- Job: keep a loose steel ball, the sliding foot of a 450 g table robot, from falling out while it rolls in any direction.
- Datum: the ball's centre. Ball 11 mm across; the floor touches it 5.5 below.
- Above, the robot's base ends in a flat ring, 2.8 above the datum. It is 31.8 mm outside, but 28 where it stands out past the base's round edge. A spigot 24.4 across stands 1.5 down from it.
- The base bears the weight on top of the ball. This piece takes only the ball's own weight and sideways pushes.
- The ball needs 0.2 mm of play all round, and at least 2 mm of it must show below.
- It is closed once and never opened. Dry rooms, paper dust.
- 12,000 a year.

The cup carries little, so its shape follows from holding the ball and staying off the floor. I mould it in ABS, which cements well for a joint that is never opened.

A spherical seat of 5.7 mm radius gives the play. It closes to a mouth of 9.9 mm, smaller than the 11 mm ball, so the ball goes in from above and can't drop through. The underside stops 3.3 mm below the ball's centre, which leaves 2.2 mm of ball showing, or 2.0 mm when the weight presses the ball up.

Outside, the wall curves up from the mouth to the full 28 mm, so a paper edge meets a slope and not a step. Inside, a thin ring stands round the ball and the space behind it is hollow, which avoids a thick lump that would sink.

A bore of 24.6 mm, 1.7 deep, takes the spigot with room for cement.

CAD program (CadQuery, mm):

```python
"""Ball cup. About the ball's centre. Its mouth is smaller than the ball."""

import math
import cadquery as cq

POST_H = 33  # standoffs and motor mounts
TYRE_D = 70
AXLE_Z = TYRE_D / 2
DECK_TOP = AXLE_Z - POST_H / 2
BALL_D = 11
BALL_PLAY = 0.2
BALL_LIFT = 1.7  # the robot leans on the rear ball, and its tyres stay loaded over a 3.5 step or onto a 3 degree ramp
BALL_Z = BALL_D / 2 + BALL_LIFT
WELL_D = 28
WELL_WALL = 2
WELL_DEEP = 6.5
CUP_SEAM_Z = DECK_TOP - WELL_DEEP - WELL_WALL
CUP_SPIGOT_D = 24.4
CUP_LOW_Z = BALL_LIFT + 2.2


def polar(r, degrees):
    return r * math.cos(math.radians(degrees)), r * math.sin(math.radians(degrees))


r, top, low, seat = WELL_D / 2, CUP_SEAM_Z - BALL_Z, CUP_LOW_Z - BALL_Z, BALL_D / 2 + BALL_PLAY
bore, mouth = CUP_SPIGOT_D / 2 + 0.1, math.sqrt(seat**2 - (low + 0.5) ** 2)

result = (
    cq.Workplane("XZ")
    .moveTo(r, top)
    .lineTo(r, top - 1.5)
    .threePointArc((11, -1.5), (6.3, low))
    .lineTo(mouth, low)
    .lineTo(mouth, low + 0.5)
    .threePointArc(polar(seat, -15), (seat, 0))
    .lineTo(seat + 0.1, 1.5)
    .lineTo(seat + 1.4, 1.5)
    .lineTo(seat + 1.5, -1.2)
    .threePointArc((9.8, -0.3), (bore, top - 1.7))
    .lineTo(bore, top)
    .close()
    .revolve(360, (0, 0, 0), (0, 1, 0))
)
```
